We need 30,000 soft mouthpieces a year for a hand-pumped milking cup. The piece seals round a goat's or sheep's teat, 16 to 20 mm thick, rests against the udder, and keeps the teat off the cup's hard edge. The cup's end has a bead 22 mm across and 2 mm long, starting at the edge, on a tube 19.5 mm outside; its bore at the edge is 17.3 mm. Working vacuum is 38 kPa and the worst is 85 kPa. Milk touches it, and the user pulls it off by hand to wash it.

Soft, food-safe and stretchy means silicone, compression moulded so that its undercuts strip off the cores.

The teat enters through a funnel, 20 mm wide, that narrows to a thin lip of 15.5 mm. The lip stretches 3% on the thinnest teat and 29% on the thickest. A chamber, 23 mm across, lies behind it and gives it room to flex. The fit on the thinnest teats is to be tested.

Next comes a throat of 16 mm, which covers the cup's edge by 0.65 mm all round. A throat that ended at the edge would shield only teats up to 17.3 mm thick: a 20 mm teat could spread it 1.35 mm a side past the edge and press on hard plastic. So the throat runs on 2 mm into the cup's bore as a sleeve, 16 mm inside and 17.3 mm outside, which the bore keeps from spreading. Its outside tapers to 17.1 mm at the tip, to slip in easily. The sleeve squeezes a 20 mm teat to 16 mm, where the bare bore would leave it 17.3 mm, so the fit on the thickest teats is to be tested too. Stripping the 23 mm core through this throat stretches it by 44%, which silicone bears.

A 21 mm groove and an 18.5 mm neck hold the cup's bead and tube with about 5% stretch: tight under vacuum, yet easy to pull off. The face is a rounded 35 mm rim that spreads the push on the udder.

CAD program (CadQuery, mm):

```python
"""Mouthpiece. Heights run from its udder face towards the cup, whose edge is at 11.5."""

import math
import cadquery as cq

CUP_MOUTH_D = 19.5
CUP_START, CUP_BEAD_D, CUP_BEAD_L, MOUTH_GRIP = 11.5, 22, 2, 0.5
MOUTH_D, MOUTH_RIM, MOUTH_STEP_D, MOUTH_OPENING = 35, 3.5, 22.5, 20
MOUTH_LIP_D, MOUTH_LIP_Z, MOUTH_CHAMBER_D, THROAT_D = 15.5, 3.4, 23, 16  # lip and throat are narrower than the cup's bore
THROAT_OD, THROAT_END = 17.3, 13.5  # the throat runs on into the cup's bore, which keeps a thick teat from spreading it off the edge
SLEEVE_D, SLEEVE_START, SLEEVE_END = 26, 9, 15.5


def section(*corners):
    """Half of a round piece's section, from corners (r, z) or (r, z, radius); the first corner is sharp."""
    points = [cq.Vector(*c[:2]) for c in corners]
    profile = cq.Workplane("XZ").moveTo(*corners[0][:2])
    for i in range(1, len(corners)):
        point = points[i]
        if len(corners[i]) == 2:
            profile = profile.lineTo(point.x, point.y)
            continue
        radius = corners[i][2]
        back = (points[i - 1] - point).normalized()
        ahead = (points[(i + 1) % len(points)] - point).normalized()
        half_angle = back.getAngle(ahead) / 2
        setback = radius / math.tan(half_angle)
        start, end = point + back * setback, point + ahead * setback
        middle = point + (back + ahead).normalized() * (radius / math.sin(half_angle) - radius)
        profile = profile.lineTo(start.x, start.y).threePointArc((middle.x, middle.y), (end.x, end.y))
    return profile.close()


rim, sleeve, bead = MOUTH_D / 2, SLEEVE_D / 2, CUP_START + CUP_BEAD_L
grip, groove, throat = CUP_MOUTH_D / 2 - MOUTH_GRIP, CUP_BEAD_D / 2 - MOUTH_GRIP, THROAT_D / 2
lip, chamber = MOUTH_LIP_D / 2, MOUTH_CHAMBER_D / 2
outside = [(MOUTH_STEP_D / 2, 0), (rim, 0, 2), (rim, MOUTH_RIM, 2), (sleeve + 0.3, SLEEVE_START - 1, 2), (sleeve, SLEEVE_END, 1.2), (grip, SLEEVE_END, 0.5)]
# Groove for the cup's bead, a throat that covers the cup's edge and lines the start of its bore, and a chamber that lets the lip flex round the teat
inside = [(grip, bead), (groove, bead), (groove, CUP_START), (THROAT_OD / 2, CUP_START), (THROAT_OD / 2 - 0.1, THROAT_END), (throat, THROAT_END, 0.3),
          (throat, CUP_START - 1.3, 0.6), (chamber - 0.3, CUP_START - 2, 1), (chamber, MOUTH_LIP_Z, 1),
          (lip, MOUTH_LIP_Z, 0.3), (lip, MOUTH_LIP_Z - 0.8, 0.5), (MOUTH_OPENING / 2, 0.6, 0.5), (MOUTH_STEP_D / 2 - 0.2, 0.6)]
mouthpiece = section(*outside, *inside).revolve(360, (0, 0, 0), (0, 1, 0))

result = mouthpiece
```
